- Closes the outer side of a robot arm's elbow cheek, over the drive's screws and a service window.
- Datum: the elbow axis on the cheek's flat face; y to the rear, z up the arm.
- The face ends at R73 round the axis. Its rear edge runs almost straight down, 73 to 75 behind; its front edge slopes in to y = −47 at z = −130. Below, the face ends at z = −195.6.
- M3 threads, 6 deep, at (±66, 17.9), (68.8, −61), (−57.5, −58.3), (69.3, −130), (−42.6, −128.4) and (14, −190.4).
- To be cleared: a round boss of 120 mm, 5 high, centred at z = −23; screw heads 11 high on a 57 mm circle round the axis; a 2 mm lid on the face, out to R68.2 round the axis and 48.5° to either side of straight up, with screw heads 5 high.
- The machine's width limit is 47 mm off the face.
- Knocks from people and parts; 45 °C; flame-retardant. Removed for service.
- 1,500 a year.

This is a light guard with a curved outside, taken off now and then. I mould it in PC-ABS V0, coloured through, so scratches don't show bare material and no painting is needed.

The rim follows the cheek's edge, so no step catches cables or sleeves. From there the skin rises in a smooth curve to 21 mm. With a 2.5 mm wall, that clears the 11 mm screw heads. The lid's outer edge is the closest place, with about half a millimetre to the wall.

Seven M3 × 8 screws sit in pockets that open toward the edge. Each pocket's floor lies 3 mm above the face, so 5 mm of screw enters the 6 mm thread. At the lowest screw the skin rises too gently for that floor: alone it would leave only about 1.7 mm of plastic under the head's lower edge, and the head would bear on about two thirds of its seat. So a round pad, 7 mm wide and 3 mm high, carries the whole head there. It stays 1 mm inside the rim, and its lower side stands about 2 mm out of the skin. Their centres lie 4.6 mm inside the rim, and the pockets are 7.2 mm wide for a 5.5 mm head. Side pockets avoid tall screw towers, and their walls are drafted so that the cover leaves the mould in one straight pull.

The model, in CadQuery:

```python
"""Arm drive cover. The origin lies 98 mm inside the cheek's face and 448 mm below the elbow axis; X points out of the face."""

import math
import cadquery as cq

LOWER_ARM = 448
DRAFT_ANGLE = 1.1
DRAFT = math.tan(math.radians(DRAFT_ANGLE))
COVER_WALL, COVER_SEAT, COVER_POCKET, COVER_EDGE = 2.5, 3, 3.6, 4.6  # wall, plastic under a head, pocket radius, screw to edge
CLEAR = {2.5: 2.9, 3: 3.4, 4: 4.5, 5: 5.5, 6: 6.6, 8: 9, 12: 13.5}


def polar(r, angle, at=(0, 0)):
    return at[0] + r * math.cos(math.radians(angle)), at[1] + r * math.sin(math.radians(angle))


def both(*points):
    """The points and their mirror images in u."""
    return [(s * u, v) for u, v in points for s in (1, -1)]


def tangent(a, b):
    """The direction, in degrees, of the band's outward normal between two circles."""
    return math.degrees(math.atan2(b[1] - a[1], b[0] - a[0]) - math.acos(round((a[2] - b[2]) / math.dist(a[:2], b[:2]), 12)))


def inset(outline, by):
    return [(u, v, r - by) for u, v, r in outline]


ARM_SIDE = [(0, 0, 78), (0, LOWER_ARM, 75), (-222, 170, -200)]  # flat back, hollow front
FORK_SEAM = 98
FORK_COVER = [(FORK_SEAM, 2, 251, 12), (106, 6.5, 258, 18), (113, 12, 276, 28), (117, 17, 312, 42), (119, 23, 345, 56)]


def normals_of(outline):
    """The outward normals of an outline's straight sides."""
    return [tangent(a, b) for a, b in zip(outline, outline[1:] + outline[:1])]


def band(x, outline):
    """The wire around an outline of circles (y, z, r) at a level x."""
    normals = normals_of(outline)
    wire = cq.Workplane("YZ", origin=(x, 0, 0)).moveTo(*polar(outline[0][2], normals[-1], outline[0]))
    for k, circle in enumerate(outline):
        r, start = circle[2], normals[k - 1]
        turn = (normals[k] - start) % 360
        if k > 0:
            wire = wire.lineTo(*polar(r, start, circle))
        wire = wire.threePointArc(polar(r, start + turn / 2, circle), polar(r, start + turn, circle))
    return wire.close().val()


def blend(rows, smooth=False):
    """Lofts through rows of (level, outline)."""
    return cq.Workplane(obj=cq.Solid.makeLoft([band(x, outline) for x, outline in rows], not smooth))


def flared(outline, start, end):
    """An outline from start to end that widens with the draft."""
    return blend([(start, outline), (end, inset(outline, -DRAFT * (end - start)))])


def nearest(outline, point):
    """The nearest place to a point on an outline."""
    normals = normals_of(outline)
    places = []
    for k, a in enumerate(outline):
        b = outline[(k + 1) % len(outline)]
        # on the arc
        angle = math.degrees(math.atan2(point[1] - a[1], point[0] - a[0]))
        if (angle - normals[k - 1]) % 360 <= (normals[k] - normals[k - 1]) % 360:
            places.append(polar(a[2], angle, a))
        # on the straight side after it
        p, q = polar(a[2], normals[k], a), polar(b[2], normals[k], b)
        du, dv = q[0] - p[0], q[1] - p[1]
        t = ((point[0] - p[0]) * du + (point[1] - p[1]) * dv) / (du**2 + dv**2)
        t = max(0, min(1, t))
        places.append((p[0] + t * du, p[1] + t * dv))
    return min(places, key=lambda place: math.dist(place, point))


def on_rim(outline, points, edge=COVER_EDGE):
    """Moves each point to the nearest place at a distance inside an outline."""
    rim = inset(outline, edge)
    return [(round(u, 1), round(v, 1)) for u, v in (nearest(rim, p) for p in points)]


def fork_cheek(by, bottom, r):
    """The arm's side outline above a lower edge."""
    foot, top, hollow = ARM_SIDE
    corners = []
    for normal in (tangent(top, hollow), tangent(foot, top)):
        ny, nz = polar(1, normal)
        corners.append(((top[2] - r - nz * (bottom + r - LOWER_ARM)) / ny, bottom + r, r))
    return inset([top, *corners], by)


FORK_RIM = fork_cheek(*FORK_COVER[0][1:])
FORK_SCREWS = on_rim(FORK_RIM, [*both((70, 467), (70, 387)), (-50, 318), (70, 318), (14, 250)])

# The outer body and the room inside, lofted through contour lines from the rim to the crown
rows = [(x, fork_cheek(*row)) for x, *row in FORK_COVER]
outer = blend(rows, smooth=True)
room = blend(
    [(FORK_SEAM - 1, inset(FORK_RIM, COVER_WALL))]
    + [(x - COVER_WALL, inset(line, 0.75 * COVER_WALL)) for x, line in rows[1:]],
    smooth=True,
)

# A pocket for each screw, sunk into the cover's edge and walled inside
seat, top = FORK_SEAM + COVER_SEAT, FORK_SEAM + 55
for (u, v), (eu, ev) in zip(FORK_SCREWS, on_rim(FORK_RIM, FORK_SCREWS, 0)):
    slot = [(u, v, COVER_POCKET), (u + 3 * (eu - u), v + 3 * (ev - v), COVER_POCKET + 1)]
    outer = outer.cut(flared(slot, seat, top))
    room = room.cut(flared(inset(slot, -2.4), FORK_SEAM - 2, top))

holes = (
    cq.Workplane("YZ", origin=(FORK_SEAM - 1, 0, 0))
    .pushPoints(FORK_SCREWS)
    .circle(CLEAR[3] / 2)
    .extrude(COVER_SEAT + 1)
)
room = room.union(holes)

# At the lowest screw the skin rises gently, so a pad completes the seat under the head.
pad = (
    cq.Workplane("YZ", origin=(FORK_SEAM, 0, 0))
    .center(*FORK_SCREWS[-1])
    .circle(COVER_POCKET)
    .extrude(COVER_SEAT, taper=DRAFT_ANGLE)
)

result = outer.union(pad).cut(room)
```
